The right front wheel of a paddy vehicle is steered by an arm on its kingpin, a 58 mm steel tube that passes through the arm and is welded to it. The arm's underside seats flat on a gear case with four M8 tapped holes, 37 mm ahead of and behind the kingpin's axis and 31 mm to each side. An M12 stud for the tie rod's ball stands 190 mm ahead of that axis and 32 mm toward the vehicle's middle; the ball's centre lies 13 mm above the arm's top. Stones and ruts put up to 3 kN on the ball. It works in mud. 200 a year.

The arm is both lever and flange, so one flat plate can do it: 12 mm S235, laser cut, with no bend between wheel and tie rod.

The ball stands 13 + 6 = 19 mm above the plate's middle, and 3 kN there can bend the tip by 57 N m. Across the M12 hole 20 mm of width remain: 57,000 / (20 x 12^2 / 6) = 119 MPa, about half of yield. Bending in the plate's own plane stays below 30 MPa, because the outline widens from 32 mm at the tip to 120 mm round the kingpin.

The large hole is 58.6 mm. A 5 mm chamfer on its lower side takes the weld, which is dressed flush, or the arm wouldn't seat on the case. Four 9 mm holes pass the M8 bolts. The tip is tapped M12, so the stud screws into the arm itself.

The part in build123d (millimetres):

```python
"""Right steering arm."""

import math
from functools import cache, wraps
from build123d import *

def corners(a, b):
    return [(a, b), (-a, b), (-a, -b), (a, -b)]


LEAD_IN = 0.8
TUBE_SPIGOT = 58
ARM_T, ARM_TIP, ARM_SCREWS = 12, (190, -32), corners(37, 31)  # steering arm; its tip lies ahead of and inside the kingpin
ARM_EYE = TUBE_SPIGOT + 0.6
ARM_WELD = 5
STEEL = "mild steel S235"
MUD = "#45423f paint"
FORE, AFT, LEFT, RIGHT, UP, DOWN = (Vector(v) for v in ((1, 0, 0), (-1, 0, 0), (0, 1, 0), (0, -1, 0), (0, 0, 1), (0, 0, -1)))
ON_BASE = (Align.CENTER, Align.CENTER, Align.MIN)
CLEAR = {3: 3.4, 4: 4.5, 5: 5.5, 6: 6.6, 8: 9, 10: 11, 12: 13.5}
pieces = {}


def listed(shape, name, **entry):
    """Enters a piece in the parts list."""
    shape.label = name
    pieces[name] = entry
    return shape


def piece(**entry):
    def enter(make):
        key = make.__name__.removeprefix("make_")
        folder = {} if "bought" in entry else {"folder": key}
        return cache(wraps(make)(lambda: listed(make(), key.replace("_", " ").capitalize(), **folder, **entry)))
    return enter


def made(material, finish, **more):
    return piece(material=material, finish=finish, **more)


def frame(origin, z=UP, x=None):
    x = x or (FORE if abs(Vector(z).normalized().X) < 0.9 else LEFT)
    return Location(Plane(Vector(origin), x_dir=x, z_dir=z))


def outline(points, r=0, plane=Plane.XY):
    """A face through the points, its corners rounded to r or to a point's own third number."""
    with BuildSketch() as sketch:
        Polygon(*[p[:2] for p in points], align=None)
        for radius in {p[2] if len(p) > 2 else r for p in points} - {0}:
            spots = [Vector(p[:2]) for p in points if (p[2] if len(p) > 2 else r) == radius]
            fillet([v for v in sketch.vertices() if any((Vector(v) - s).length < 1e-4 for s in spots)], radius)
    face = sketch.face()
    return plane * (face if face.normal_at().Z > 0 else -face)


def wrap(circles, plane=Plane.XY):
    """The face inside a band drawn tight round circles (x, y, r), which are listed anticlockwise; one with a negative r presses on it from outside."""
    normals = [math.atan2(b[1] - a[1], b[0] - a[0]) - math.acos((a[2] - b[2]) / math.dist(a[:2], b[:2])) for a, b in zip(circles, circles[1:] + circles[:1])]
    on = lambda c, t: (c[0] + c[2] * math.cos(t), c[1] + c[2] * math.sin(t))
    edges = []
    for k, c in enumerate(circles):
        start, sweep = normals[k - 1], (normals[k] - normals[k - 1]) % math.copysign(math.tau, c[2])
        edges += [Edge.make_three_point_arc(on(c, start), on(c, start + sweep / 2), on(c, normals[k])), Edge.make_line(on(c, normals[k]), on(circles[(k + 1) % len(circles)], normals[k]))]
    return plane * Face(Wire(edges))


def drill(d, points, along, depth):
    with Locations(*[frame(p, along) for p in points]):
        Cylinder(d / 2, depth, align=ON_BASE, mode=Mode.SUBTRACT)


def lead_in(d, mouth, along, size=LEAD_IN):
    """Chamfers the mouth of a seat."""
    with Locations(frame(mouth, along)):
        Cone(d / 2 + size, d / 2 - 1, size + 1, align=ON_BASE, mode=Mode.SUBTRACT)


def plate(t, shape, holes=(), r=5, windows=()):
    """A flat blank on z = 0; holes are (x, y, d)."""
    with BuildPart() as blank:
        extrude(shape if isinstance(shape, Face) else outline(shape, r), t)
        for d in {h[2] for h in holes}:
            drill(d, [h[:2] for h in holes if h[2] == d], UP, t)
        if windows:
            extrude(list(windows), t, mode=Mode.SUBTRACT)
    return blank.part


def steering_arm(side):
    """Drawn about the kingpin, x forward; the kingpin passes through it, and is welded in the chamfer below, which is dressed flush."""
    tip = (ARM_TIP[0], side * ARM_TIP[1])
    with BuildPart() as arm:
        add(plate(ARM_T, wrap([(0, 0, 60), (*tip, 16)]), [(0, 0, ARM_EYE), (*tip, 12), *[(*p, CLEAR[8]) for p in ARM_SCREWS]]))
        lead_in(ARM_EYE, (0, 0, 0), UP, ARM_WELD)
    return arm.part


@made(STEEL, MUD)
def make_right_steering_arm():
    return steering_arm(-1)


result = make_right_steering_arm()
```
